Dealers identify an air cylinder by a label on its port side, which they print themselves, so we supply it blank. It goes on the flat top of an anodised aluminium barrel, 71 mm long between two end caps that stand 0.3 mm higher. From the barrel's centre line the flat reaches 29.8 mm to each side, but an air hose may cover the first 6 mm.

The label must stay on and readable with oil, wiping hands and 0 to 80 °C, and must not stand above the caps, since the unit may slide into a close-fitting frame. One goes on each cylinder, 2,000 a year.

Beside the hose there is a strip 23.8 mm wide. A label of 32 by 21 mm fits it with 2.8 mm to spare across, and takes a few lines of print.

PET film stands oil and 80 °C, where paper would soak and lift. At 0.1 mm thick it stays 0.2 mm below the caps. The film is bought with its adhesive and cut on a steel-rule die, which is cheap enough for 2,000 a year. Corners of 1.5 mm radius are there because a sharp corner is where a wiping hand starts to peel a label.

CAD program (OpenSCAD, mm):

```openscad
// Label.

$fn = 96;

label_l = 32;
label_w = 21;
label_t = 0.1;
label_r = 1.5;

module rectangle_rounded(l, w, r) {
    offset(r = r)
        square([l - 2 * r, w - 2 * r], center = true);
}

linear_extrude(height = label_t)
    rectangle_rounded(label_l, label_w, label_r);
```
